People walk round the front right corner of a laser cutter, between its cabinet and its flank, and this piece forms the face they pass. From the cabinet's side plane, its front and the body's lower edge as datum, the face must reach 325 mm outward and 630 mm up, with its outer edge at least 60 mm back so that the passage widens. M5 screws come from inside the cabinet's side, 45 mm back, at heights of 60, 315 and 570 mm. A light-coloured strip of 50 x 480 mm needs a flat place, centred 32 mm out, from 72 mm up. Frame tubes begin 120 mm back, and the space behind is to be vented low down. A side cover, its top and foot edges rounded to 28 mm, is welded on behind the face's outer edge. We need 150 a year.

The face is one strip of 2 mm DC01, laser cut, folded along upright lines and powder coated. A flange 64 mm deep lies against the cabinet's side. Clinch nuts in it take the three screws from inside, so none shows on the front.

The first 85 mm are flat, which holds the 50 mm strip with room for the bends. From there the sheet sweeps back at about 20° until it stands 80 mm behind the cabinet's front, and a last flat of 32 mm gives an edge to join the side cover to. The frame tubes are still 38 mm away.

Eight slots of 72 x 8 mm, tilted 8°, vent the space between 40 and 196 mm height. The two outer corners are rounded to 28 mm, so that nobody catches on them.

The part in build123d (millimetres):

```python
"""Corner front right."""

import math
from collections import defaultdict
from itertools import product as grid
from build123d import *

LEFT = (-1, 0, 0)
RIGHT = (1, 0, 0)
CUT = Mode.SUBTRACT
SHEET = 2
CLINCH_HOLE = {4: 5.4, 5: 6.4}


def row(count, pitch, about=0):
    return tuple(about + (k - (count - 1) / 2) * pitch for k in range(count))


def spots(way, x, y, z):
    """Screw places on a grid; way is the side on which the heads lie."""
    return [Plane(p, z_dir=way).location for p in grid(*(v if isinstance(v, tuple) else (v,) for v in (x, y, z)))]


HALF = 1140
CABINET_HALF = 815
CORNER_W = HALF - CABINET_HALF
CORNER_H = 630
CORNER_FACE = 6
CORNER_FLAT = 85
CORNER_SWEEP = 80
EDGE_R = 28
CORNER_SCREWS = spots(LEFT, -SHEET, 45, row(3, 255, 315))


def rod(d, z0, z1, at=(Location(),), mode=Mode.ADD):
    """A cylinder along the z axis of each place."""
    with Locations(*[p * Pos(0, 0, (z0 + z1) / 2) for p in at]):
        Cylinder(d / 2, abs(z1 - z0), mode=mode)


def slots(plane, centres, length, width, angle, depth):
    with BuildSketch(plane) as sketch:
        with Locations(*centres):
            SlotOverall(length, width, rotation=angle)
    extrude(sketch.sketch, depth, both=True, mode=CUT)


def drill(places, d, depth, start=0):
    """Holes that begin start below each screw's head."""
    rod(d, -start, -start - depth, places, CUT)


def folded(t, panels, inside, rounds=None):
    """Sheet metal from flat panels, each given by the sharp corners of one surface; the metal lies on the side of the first panel that faces inside.
    A panel is bent from the first one before it with which it shares an edge, at an inner radius of t or the outer one in rounds. Other shared edges are seams."""
    panels = [[Vector(p) for p in panel] for panel in panels]
    sides = lambda p: list(zip(p, p[1:] + p[:1]))
    normal = lambda p: sum((a.cross(b) for a, b in sides(p)), Vector()).normalized()

    def shared(p, q):
        for (i, (a, b)), (j, (c, d)) in grid(enumerate(sides(p)), enumerate(sides(q))):
            e = (b - a).normalized()
            low, high = sorted(((c - a).dot(e), (d - a).dot(e)))
            if max((c - a).cross(e).length, (d - a).cross(e).length) < 0.001 and min(high, (b - a).length) - max(low, 0) > 1:
                return i, j, e, (d - c).dot(e) > 0

    if normal(panels[0]).dot(Vector(inside)) > 0:
        panels[0].reverse()
    setback, bends = defaultdict(float), []
    for k, panel in enumerate(panels):
        neighbours = [m for m in range(k) if shared(panels[m], panel)]
        if neighbours and shared(panels[neighbours[0]], panel)[3]:
            panel.reverse()
        for m in neighbours:
            i, j, e, _ = shared(panels[m], panel)
            angle = math.atan2(normal(panels[m]).cross(normal(panel)).dot(e), normal(panels[m]).dot(normal(panel)))
            radius = (rounds or {}).get(k, 2 * t) - (t if angle < 0 else 0)
            if m == neighbours[0]:
                bends.append((m, i, k, j, e, angle, radius))
            setback[m, i] = setback[k, j] = (radius if m == neighbours[0] else t + 0.2) * math.tan(abs(angle) / 2)
    flats = []
    for k, panel in enumerate(panels):
        inward = [normal(panel).cross((b - a).normalized()) for a, b in sides(panel)]
        corners = []
        for i, corner in enumerate(panel):
            u, v, su, sv = inward[i - 1], inward[i], setback[k, (i - 1) % len(panel)], setback[k, i]
            corners.append(corner + (u * (su - sv * u.dot(v)) + v * (sv - su * u.dot(v))) / (1 - u.dot(v) ** 2))
        flats.append(corners)
    walls = [extrude(Face(Wire.make_polygon(flat)), t, dir=-normal(flat), mode=Mode.PRIVATE) for flat in flats]
    for m, i, k, j, e, angle, radius in bends:
        (a, b), (c, d), n = sides(flats[m])[i], sides(flats[k])[j], normal(flats[m])
        p, q = a + e * max(0, (d - a).dot(e)), a + e * min((b - a).dot(e), (c - a).dot(e))
        axis = Axis(p - n * math.copysign(radius, angle), e * math.copysign(1, angle))
        walls.append(revolve(Face(Wire.make_polygon([p, q, q - n * t, p - n * t])), axis, math.degrees(abs(angle)), mode=Mode.PRIVATE))
    add(walls)


def strip(profile, plane, start, end):
    """The panels of one section between two offsets of its plane."""
    return [[plane.from_local_coords(p) for p in ((*a, start), (*b, start), (*b, end), (*a, end))] for a, b in zip(profile, profile[1:])]


def to_side(side):
    """Turns a right-hand piece into the left-hand one."""
    if side < 0:
        mirror(about=Plane.YZ, mode=Mode.REPLACE)


ALONG_Z = Plane.XY
side = 1

knee = CORNER_W - EDGE_R - 4
sweep = Plane((CORNER_FLAT, CORNER_FACE, 0), (knee - CORNER_FLAT, CORNER_SWEEP - CORNER_FACE, 0), (CORNER_SWEEP - CORNER_FACE, CORNER_FLAT - knee, 0))
with BuildPart() as piece:
    folded(SHEET, strip([(0, 70), (0, CORNER_FACE), (CORNER_FLAT, CORNER_FACE), (knee, CORNER_SWEEP), (CORNER_W, CORNER_SWEEP)], ALONG_Z, 0, CORNER_H), RIGHT)
    fillet(piece.edges().filter_by(Axis.Y).group_by(Axis.X)[-1], EDGE_R)
    slots(sweep, [(122, z) for z in row(8, 20, 118)], 72, 8, -8, SHEET + 1)
    drill(CORNER_SCREWS, CLINCH_HOLE[5], SHEET, SHEET)
    to_side(side)

result = piece.part
```
